Four screw heads lie behind the lower back of a person strapped into a walking exoskeleton. Cover them so that they can't be felt.

- The heads stand 3.2 mm above the flat cloth of two belt wings, each on a 12 mm washer.
- The wings are 4 mm thick, and leave a gap 60 mm wide between them along the spine.
- They form a rectangle 120 mm wide and 85 mm tall, centred on the spine.
- The back can press with up to 860 N, when both hips push at 100 N m about 232 mm lower down.
- The screws must stay reachable for service.
- It is worn over clothing, indoors, for an hour at a time.
- 80 a year.

One cushion over all four heads is simpler than four small ones, and leaves no edges between them. It is 144 × 128 mm, which runs 6 mm past the washers at the sides and at least 15 mm above and below.

The thickness is 8 mm. The heads sink 3.2 mm into it, and 4.8 mm of padding remains over them. The pad bridges the gap between the wings, and has nothing behind it there until it sags 4 mm. So 860 N rests on the 84 × 128 mm that lie over the wings, at about 0.08 MPa. Whether the heads stay unfelt at that pressure needs a wearing test.

The padded fabric is laser-cut from flat sheet, so there is no die to pay for. Its corners are rounded 16 mm so that they neither dig in nor lift. Self-adhesive hook tape holds it on the cloth. It peels off to reach the screws and needs no holes, so nothing hard comes through to the back.

The model, in CadQuery:

```python
"""Lumbar pad. x from the spine, y back from and z up from the hip axis: the screws are at x = -60 and 60, z = 190 and 275, and the wings' cloth faces the wearer at y = 99."""

import cadquery as cq

PAD_Y = 103
BELT_WING_THICKNESS = 4

back = PAD_Y - BELT_WING_THICKNESS
cushion = (  # over the wings' screws
    cq.Workplane("XZ", origin=(0, back, (168 + 296) / 2))
    .rect(2 * 72, 296 - 168)
    .extrude(8)
    .edges("|Y")
    .fillet(16)
)

result = cushion
```
